A robot's turret is open at the right and on its sloping roof, so that two motors can be reached. One cover should close both openings against coolant mist and chips.

Positions are from the base axis and mounting face, x forward, y left, z up:
- The side's joint face passes through y = -265, z = 320 and leans 30 degrees inward toward the top. Its opening runs from x = -194 to 255 and from 30 to 389 mm up the slope.
- The roof rises forward at 28 degrees from x = -202, z = 566. Its hatch runs from the joint face to y = 24, and from 9 to 249 mm up the slope.
- M6 threads can be put anywhere in the land round both.
- A motor sticks out on the axis x = 150, z = 565: 170 across to y = -165, 150 to -218, 90 to -266. Its plugs and leads reach back to x = 18 and out to y = -260.
- The other motor stands upright on the axis x = -77, y = -114: 170 across to z = 470, 150 to 523, 90 to 571. It comes up to 36 mm out of the side's joint face.
- Only its own weight loads it. 300 a year.

The two joint faces meet at an angle, and the motor stands well out of one of them. Folded sheet would need welded corners there. A sand casting in A356 makes hood, flange and roof wing in one piece, and its pattern pays at 300 a year where a die would not.

The hood is faceted and has 5 mm walls. Its end stands at y = -290, which leaves 19 mm to the end of the motor. The flange round it is 8 mm thick and the wing over the hatch 6, both flat, so they can lie on sealant as cast.

Sixteen M6 screws hold the flange and six the wing. They are spread round the rims, since a thin cast flange seals only where it is pressed. One core forms joint face, hollow and wing, so the only machining is drilling in a jig.

The part in build123d (millimetres):

```python
"""Turret cover, in its own frame: the origin is the point (0, -265, 320) of the brief, on the side's joint face; x forward, y up the slope, z outward."""

import math
from functools import cache
from typing import NamedTuple
from build123d import *

STOCK = 3  # left on castings where they are machined
DRAFT = 1.5
PITCH = {3: 0.5, 4: 0.7, 5: 0.8, 6: 1, 8: 1.25, 10: 1.5, 12: 1.75, 16: 2, 20: 2.5}
TAP_DRILL = {3: 2.5, 4: 3.3, 5: 4.2, 6: 5, 8: 6.8, 10: 8.5, 12: 10.2, 16: 14, 20: 17.5}
CLEARANCE = {3: 3.4, 4: 4.5, 5: 5.5, 6: 6.6, 8: 9, 10: 11, 12: 13.5, 16: 18, 20: 22}
COUNTERBORE = {4: 8, 5: 10, 6: 11, 8: 15, 10: 18, 12: 20, 20: 40}
DRILL_POINT = 140
FLIP = Rot(180, 0, 0)


def top(z, x=0, y=0):
    return Plane((x, y, z), x_dir=(1, 0, 0), z_dir=(0, 0, 1))


def bottom(z, x=0, y=0):
    return Plane((x, y, z), x_dir=(1, 0, 0), z_dir=(0, 0, -1))


def polar(radius, angle):
    return radius * math.cos(math.radians(angle)), radius * math.sin(math.radians(angle))


def rise(run, angle):
    return run * math.tan(math.radians(angle))


class Holes(NamedTuple):
    """Holes at points of a face that looks out of the metal. kind: drill, flat, tap or ream; sink: a counterbore's diameter and depth."""
    face: Plane
    points: list
    d: float
    depth: float
    kind: str = "drill"
    sink: tuple = ()

    @property
    def drill_d(self):
        return {"tap": TAP_DRILL.get(self.d), "ream": round(self.d) - (0.2 if self.d < 13 else 0.5)}.get(self.kind, self.d)

    @property
    def drill_depth(self):
        return self.depth + {"tap": 2 * PITCH.get(self.d, 0), "ream": 1}.get(self.kind, 0)

    @property
    def places(self):
        return [self.face.location * Pos(*point) for point in self.points]

    def moved(self, place):
        return self._replace(face=Plane(place * self.face.location))

    def within(self, place):
        return self.moved(place.inverse())

    @property
    def mate(self):
        """Dowel holes as the piece that lies on the face has them."""
        return Holes(Plane(self.face.location * FLIP), [(x, -y) for x, y in self.points], self.d, self.depth + 0.5, self.kind)

    def reversed(self, thick):
        """Through holes as seen from the other side of a wall, as far as their counterbores."""
        return Holes(Plane(self.face.offset(-thick).location * FLIP), [(x, -y) for x, y in self.points], self.d, thick + 0.5 - (self.sink[1] if self.sink else 0))


class Bolts(NamedTuple):
    """Screws at points of a face: through grip (sunk by sink) into the piece below."""
    face: Plane
    points: list
    size: int
    length: int
    grip: float
    sink: float = 0

    @property
    def clear(self):
        return Holes(self.face, self.points, CLEARANCE[self.size], self.grip + 0.5, sink=(COUNTERBORE[self.size], self.sink) if self.sink else ())

    @property
    def tapped(self):
        engaged = self.length + self.sink - self.grip
        return Holes(self.face.offset(-self.grip), self.points, self.size, engaged + 2 * PITCH[self.size], "tap")

    @property
    def places(self):
        return [self.face.location * Pos(*point, -self.sink) for point in self.points]

    def passing(self, sheet):
        """Clear holes in a sheet below, where a nut takes the screw."""
        return Holes(self.face.offset(-self.grip), self.points, CLEARANCE[self.size], sheet)

    def moved(self, place):
        return self._replace(face=Plane(place * self.face.location))


@cache
def spun(points):
    """The solid that an outline of (r, z) gives about z."""
    with BuildPart() as solid:
        with BuildSketch(Plane.XZ):
            Polygon(*points, align=None)
        revolve(axis=Axis.Z)
    return solid.part


def spin(points, face=Plane.XY, mode=Mode.ADD):
    add(face.location * spun(tuple(points)), mode=mode)


def drill(*sets):
    for holes in sets:
        r, core = holes.d / 2, holes.drill_d / 2
        tip = 0 if holes.kind == "flat" else rise(core, 90 - DRILL_POINT / 2)
        mouth = [(holes.sink[0] / 2, 0), (holes.sink[0] / 2, -holes.sink[1]), (r, -holes.sink[1])] if holes.sink else [(r, 0)]
        below = [(core, -holes.depth), (core, -holes.drill_depth)] if core < r else []
        tool = spun(((0, 0), *mouth, (r, -holes.depth), *below, (0, -holes.drill_depth - tip)))
        add([place * tool for place in holes.places], mode=Mode.SUBTRACT)


def face_off(face, across=None):
    """Takes the stock off a face: all of it, or over a round pad."""
    if across:
        spin([(0, 0), (across / 2, 0), (across / 2, STOCK + 1), (0, STOCK + 1)], face, Mode.SUBTRACT)
    else:
        split(bisect_by=face, keep=Keep.BOTTOM)


def tangents(circles):
    """For circles (x, y, r) in anticlockwise order: the straight from each to the next, and its outward angle."""
    for (x0, y0, r0), (x1, y1, r1) in zip(circles, circles[1:] + circles[:1]):
        out = math.degrees(math.atan2(y1 - y0, x1 - x0) - math.acos((r0 - r1) / math.hypot(x1 - x0, y1 - y0)))
        u, v = polar(1, out)
        yield (x0 + r0 * u, y0 + r0 * v), (x1 + r1 * u, y1 + r1 * v), out


def hull(circles, face=Plane.XY):
    """The outline that a band makes round circles (x, y, r)."""
    runs, edges = list(tangents(circles)), []
    for (x, y, r), (_, a, before), (b, c, after) in zip(circles, runs[-1:] + runs, runs):
        u, v = polar(r, before + (after - before) % 360 / 2)
        edges += [Edge.make_three_point_arc(a, (x + u, y + v), b), Edge.make_line(b, c)]
    return face.location * Face(Wire(edges))


def drafted(outline, height, edge=0, draft=DRAFT):
    """A cast boss or wall: an outline drawn up with draft, its far edge rounded."""
    with BuildPart() as solid:
        extrude(outline, amount=height, taper=draft)
        if edge:
            fillet(solid.faces().filter_by(GeomType.PLANE).sort_by(Axis(outline.center(), outline.normal_at()))[-1].edges(), edge)
    return solid.part


def faceted(facets, radius, inset=0):
    """The solid within facets (a point, the outward normal), its edges rounded."""
    with BuildPart() as solid:
        Box(4000, 4000, 4000)
        for point, normal in facets:
            split(bisect_by=Plane(point, z_dir=normal).offset(-inset - radius), keep=Keep.BOTTOM)
        offset(amount=radius, kind=Kind.ARC)
    return solid.part


ROOF_PITCH, ROOF_BACK = 28, (-190, 543, 30)  # the back of the roof rises from this corner
COVER_FACE = Plane(Pos(0, -265, 320) * Rot(60, 0, 0))  # the cover's joint leans in toward the top
ROOF_FACE = Plane(Pos(ROOF_BACK[0], 0, ROOF_BACK[1]) * Rot(0, -ROOF_PITCH, 0)).offset(ROOF_BACK[2] - 4)
WING_THICK, WING_END = 6, 280  # the cover's wing lies on the roof and shuts that hatch
WING = [(WING_END - 6, -200, 4), (WING_END - 6, 46, 4), (-10, 46, 4), (-10, -200, 4)]
COVER_FLANGE = 8
COVER_RIM = [(182, 24, 18), (250, 150, 26), (262, 402, 18), (24, 394, 26), (-190, 262, 26), (-188, 44, 26), (-160, 24, 18)]
COVER_BOLTS = Bolts(COVER_FACE.offset(COVER_FLANGE), [(x, 16) for x in (-160, -75, 10, 95, 180)] + [(233, 90), *[(268, 175 + 75 * k) for k in range(4)], (200, 409), (130, 409), (60, 409), (-205, 240), (-204, 160), (-203, 80)], 6, 16, COVER_FLANGE)
WING_BOLTS = Bolts(ROOF_FACE.offset(WING_THICK), [(265, 12), (210, 38), (120, 38), (30, 38), (-1, -20), (-1, -85)], 6, 16, WING_THICK)
COVER_WALL, COVER_RIGHT = 5, -290
COVER_FACETS = [((0, COVER_RIGHT, 0), (0, -1, 0)), ((0, -70, 667), (0, -0.09, 1)), ((22, -90, 659), (-0.53, -0.09, 1)), ((-194, -130, 0), (-1, -0.05, 0)), ((30, COVER_RIGHT, 0), (-0.34, -1, 0)),
                ((257, -70, 0), (1, -0.13, 0)), ((188, -255, 350), (1, -0.35, -0.5)), ((0, COVER_RIGHT, 377), (0, -1, -1))]


def cover_shell(inset):
    """In the cover's own frame, its joint at z = 0."""
    local = [(COVER_FACE.to_local_coords(Vector(point)), COVER_FACE.to_local_coords(COVER_FACE.origin + Vector(normal))) for point, normal in COVER_FACETS]
    with BuildPart() as shell:
        add(faceted([*local, ((0, 0, -30), (0, 0, -1))], 8 - inset, inset))
        face_off(bottom(0 if inset else 2))
    return shell.part


@cache
def cover_wing():
    with BuildPart() as wing:
        extrude(COVER_FACE.location.inverse() * hull(WING, ROOF_FACE), amount=WING_THICK)
        face_off(top(COVER_FLANGE))
    return wing.part


COVER_HOLES = [bolts.clear.within(COVER_FACE.location) for bolts in (COVER_BOLTS, WING_BOLTS)]


@cache
def turret_cover_skin():
    with BuildPart() as skin:
        add(cover_shell(0))
        add(drafted(hull(COVER_RIM), COVER_FLANGE))
        fillet(skin.edges(Select.NEW), 2)
        add(cover_wing())
    return skin.part


with BuildPart() as cover:
    add(turret_cover_skin())
    add(cover_shell(COVER_WALL), mode=Mode.SUBTRACT)
    drill(*COVER_HOLES)

result = cover.part
```
